In an electronic lock, a small gear motor must drive a nut 3.2 mm along its shaft's axis in no more than 0.6 s. We need the threaded part on the shaft.

Datum is the motor's front face. The shaft is 3 mm in diameter and 10 mm long, with a flat that leaves 2.5 mm; it turns at 100 rpm. A boss round it is 0.8 mm high. The nut cannot rotate. Its two opposite inner teeth, 0.9 mm thick, will be cut to your thread; their middle starts 15 mm from the datum and moves away. A spring with 8.1 mm inner diameter presses on the nut, and its other end needs a seat 6.6 mm from the datum. On the nut's far side a sprung slide pushes it back toward the motor, harder than this spring, but only as far as the nut's starting place, where the slide meets a stop.

The channel is 10.4 mm wide. Thrust is 8 N in use and 30 N stalled. If the motor overruns, nothing may jam. Greased, indoors, 10,000 a year.

3.2 mm in 0.6 s at 100 rpm leaves one turn at most, so the lead must be at least 3.2 mm. I take 4 mm: 0.8 turn, 0.48 s. Two starts let both of the nut's teeth work.

The thread is 7 mm outside and 5 mm at the root, with grooves 1.2 mm wide for the 0.9 mm teeth. It has full height over only 3.3 mm and slopes to the root at both ends. An overrunning nut therefore leaves the thread and idles, and the slopes help it back on when the motor reverses.

At the motor end a 9.5 mm collar gives the spring its seat, and a 7.8 mm spigot centres it. An M2.5 set screw in the collar grips the shaft's flat. The 3.05 mm bore is blind, so the shaft's end takes the thrust, not the set screw.

Free-cutting brass C360 turns cleanly from bar and runs well against a plastic nut.

The model, in build123d:

```python
"""Worm. A short, greased square thread of two starts, chamfered to the root at both ends.

z = 0 is the free tip, 19.6 mm from the motor's front face, and z points to the motor.
ARM_Z, BLOCKER_TOP, NUT_Z, WORM_Z, COLLAR_Z and MOTOR_Z are heights in the whole lock.
"""

from build123d import *

BLOCKER_T = 3
BLOCKER_STROKE = 5
ARM_Z = 68
BLOCKER_TOP = ARM_Z + BLOCKER_T + BLOCKER_STROKE + 2  # top of the slide that the nut pushes
NUT_Z = BLOCKER_TOP + 0.1
NUT_L = 7
NUT_TOOTH_Z = NUT_L - 1.5
WORM_D, WORM_ROOT_D, WORM_LEAD, WORM_GROOVE, WORM_TIP, WORM_CREST_L = 7, 5, 4, 1.2, 1, 3.3
WORM_DEPTH = (WORM_D - WORM_ROOT_D) / 2
CREST_Z = WORM_TIP + WORM_DEPTH
GROOVE_Z = CREST_Z + 2.6  # where the grooves pass +x and -x, level with the middle of the nut's teeth at the start
WORM_Z = NUT_Z + NUT_TOOTH_Z - GROOVE_Z
COLLAR_Z = 92
COLLAR_D = 9.5
COLLAR_L = 4.5
SPIGOT_D = 7.8
SPIGOT_L = 1.2
GRUB_D = 2.5
WORM_L = COLLAR_Z + COLLAR_L - WORM_Z
GRUB_Z = WORM_L - COLLAR_L / 2
MOTOR_SHAFT = 3
MOTOR_SHAFT_L = 10
MOTOR_Z = 98.6
WORM_BORE_D, WORM_BORE_L = MOTOR_SHAFT + 0.05, WORM_Z + WORM_L + MOTOR_SHAFT_L - MOTOR_Z  # the shaft's end takes the thrust


def strip(width, z0, z1, radius=0, y=0, mode=Mode.ADD):
    """Sketches an upright rectangle; a radius of half the width makes it a slot."""
    with Locations((y, (z0 + z1) / 2)):
        if radius == width / 2:
            SlotOverall(z1 - z0, width, rotation=90, mode=mode)
        elif radius:
            RectangleRounded(width, z1 - z0, radius, mode=mode)
        else:
            Rectangle(width, z1 - z0, mode=mode)


def discs(diameter, places, mode=Mode.ADD):
    with Locations(*places):
        Circle(diameter / 2, mode=mode)


def outline(*corners):
    add(Face(Wire.make_polygon(corners if sum(a[0] * b[1] - a[1] * b[0] for a, b in zip(corners, corners[1:] + corners[:1])) > 0 else corners[::-1])))


def helix(inner, outer, low, high, angle):
    """A band that climbs at the worm's lead, from +x."""
    with BuildPart() as band:
        with BuildSketch(Plane.XZ):
            strip(outer - inner, low, high, y=(inner + outer) / 2)
        sweep(path=Edge.make_helix(WORM_LEAD, WORM_LEAD * angle / 360, WORM_D / 2), is_frenet=True)
    return band.part


root, crest, collar = WORM_ROOT_D / 2, CREST_Z + WORM_CREST_L, WORM_L - COLLAR_L
groove = helix(root + 0.02, WORM_D / 2 + 0.5, -WORM_GROOVE / 2, WORM_GROOVE / 2, 360)
with BuildPart() as worm:
    with BuildSketch(Plane.XZ):
        outline((0, 0), (root - 0.4, 0), (root, 0.4), (root, WORM_TIP), (WORM_D / 2, CREST_Z), (WORM_D / 2, crest), (root, crest + WORM_DEPTH), (root, collar - SPIGOT_L),
                (SPIGOT_D / 2, collar - SPIGOT_L), (SPIGOT_D / 2, collar), (COLLAR_D / 2, collar), (COLLAR_D / 2, WORM_L), (0, WORM_L))
    revolve(axis=Axis.Z)
    for step in range(-3, 2):
        add(Pos(0, 0, GROOVE_Z + step * WORM_LEAD / 2) * groove, mode=Mode.SUBTRACT)
    with Locations((0, 0, WORM_L)):
        Hole(WORM_BORE_D / 2, WORM_BORE_L)
    with BuildSketch(Plane.XZ):
        discs(GRUB_D, [(0, GRUB_Z)])
    extrude(amount=COLLAR_D, mode=Mode.SUBTRACT)

result = worm.part
```
